We need the block that joins the right shank to the ankle of a worn lifting frame and sets the leg's length. Measure from the ankle pivot, which runs side to side.

- **From above:** a rod and a leg tube, both 15.875 mm across, slide down into it, centred over the pivot.
- **Key:** the rod stands on a cross key, 32 wide and 10 high with round ends. The key's head and a washer grip the block's two faces over 24 mm. Its middle sits 45 mm above the pivot, or up to 72 mm higher in steps of 18. The rod's 10 mm tail reaches 3 mm below the key.
- **Ankle link:** its end, of radius 24, fills the outer half of the joint, behind a 1 mm washer on the mid-plane.
- **Pivot sleeve:** 14 mm, with a hexagon head 19.05 across and 3 thick that must not stand out on the inner side.

The load is 600 N downward, amid dust and sweat. Stay within 150 mm above the pivot. 60 a year.

The key has to fit at five heights across a deep bore, and only 60 blocks are needed a year. Printing PA12 powder makes slots and bore in one go; only the sleeve's seat is reamed.

The block is 24 mm thick to suit the key's grip and 48 mm wide. That leaves a column at least 7.75 mm wide at each end of the slots: 600 N over 2 × 7.75 × 24 mm² is 1.6 MPa. The slots are 0.5 mm larger than the key, with all the play above it, so the key always stands on the floor.

The rungs between slots are 7.5 mm high. The bore is 16.4 mm, so rod and tube slide freely, and each rung has a cone at its top so that the rod's end doesn't catch on the way down. An 11 mm hole below the lowest slot takes the tail.

At the ankle the outer half is cut away to 25 mm above the pivot, 1 mm clear of the link. The remaining lap is 11.5 mm thick, with the sleeve's hexagon sunk in it.

The model, in CadQuery:

```python
"""Right ladder block. The ankle pivot is the origin. The plunger stands in the bore on the key, which goes in any of the five slots."""

import math

import cadquery as cq

SLIDE_D = 16.4
BLOCK_W, BLOCK_T = 48, 24
EDGE = 0.8
LAP_GAP = 1
LAP_PLAY = 0.5
SLEEVE_HEX, SLEEVE_HEAD_T = 19.05, 3
SLEEVE_D = 14
LAP_T = (BLOCK_T - LAP_GAP) / 2
LADDER_TOP, LADDER_SLOTS, SLOT_PITCH, FIRST_SLOT, SLOT_PLAY = 133, 5, 18, 16, 0.5
KEY_W = 32
KEY_H = 10
KEY_Z = LADDER_TOP - FIRST_SLOT - (LADDER_SLOTS - 1) * SLOT_PITCH
RUNG_LEAD, RUNG_LEAD_L = 1, 3.5                 # a cone of 16 degrees leads into each rung
PLUNGER_TAIL_D = 10
PLUNGER_TAIL_L = 13


def bore(piece, at, toward, d, depth, lead=0.5):
    """A hole from at along toward, with a lead-in."""
    piece = piece.cut(cq.Workplane(cq.Plane(origin=at, normal=toward)).circle(d / 2).extrude(depth))
    if lead:
        piece = piece.cut(cq.Workplane(obj=cq.Solid.makeCone(d / 2 + lead, d / 2, lead, cq.Vector(*at), cq.Vector(*toward))))
    return piece


def pivot_seat(piece):
    """The inner lap holds the sleeve, with its hexagon head sunk."""
    piece = bore(piece, (0, SLEEVE_HEAD_T - BLOCK_T / 2, 0), (0, 1, 0), SLEEVE_D, LAP_T - SLEEVE_HEAD_T, lead=0.3)
    head = (
        cq.Workplane("XZ")
        .workplane(offset=BLOCK_T / 2)
        .polygon(6, (SLEEVE_HEX + SLOT_PLAY) / math.cos(math.pi / 6))
        .extrude(-SLEEVE_HEAD_T)
    )
    return piece.cut(head)


piece = (
    cq.Workplane("XZ")
    .moveTo(-BLOCK_W / 2, 0)
    .lineTo(-BLOCK_W / 2, LADDER_TOP)
    .lineTo(BLOCK_W / 2, LADDER_TOP)
    .lineTo(BLOCK_W / 2, 0)
    .threePointArc((0, -BLOCK_W / 2), (-BLOCK_W / 2, 0))
    .close()
    .extrude(BLOCK_T / 2, both=True)
    .faces("|Y")
    .edges()
    .chamfer(EDGE)
)
piece = piece.cut(
    cq.Workplane("XY")
    .box(2 * BLOCK_W, BLOCK_T, BLOCK_W + 4 * LAP_PLAY, centered=(True, False, True))
    .translate((0, -LAP_GAP / 2, 0))
)
piece = pivot_seat(piece)
piece = bore(piece, (0, 0, LADDER_TOP), (0, 0, -1), SLIDE_D, LADDER_TOP - KEY_Z, lead=0.8)
piece = piece.cut(
    cq.Workplane("XZ")
    .pushPoints([(0, KEY_Z + SLOT_PLAY / 2 + i * SLOT_PITCH) for i in range(LADDER_SLOTS)])
    .slot2D(KEY_W + SLOT_PLAY, KEY_H + SLOT_PLAY)
    .extrude(BLOCK_T, both=True)
)
piece = bore(piece, (0, 0, KEY_Z), (0, 0, -1), PLUNGER_TAIL_D + 1, PLUNGER_TAIL_L - KEY_H / 2 + 1.5, lead=0)
for i in range(1, LADDER_SLOTS):
    rung_z = KEY_Z - KEY_H / 2 + i * SLOT_PITCH
    cone = cq.Solid.makeCone(SLIDE_D / 2, SLIDE_D / 2 + RUNG_LEAD, RUNG_LEAD_L)
    piece = piece.cut(cq.Workplane(obj=cone).translate((0, 0, rung_z - RUNG_LEAD_L)))

# Pieces are drawn for the left side.
result = piece.mirror("XZ")
```
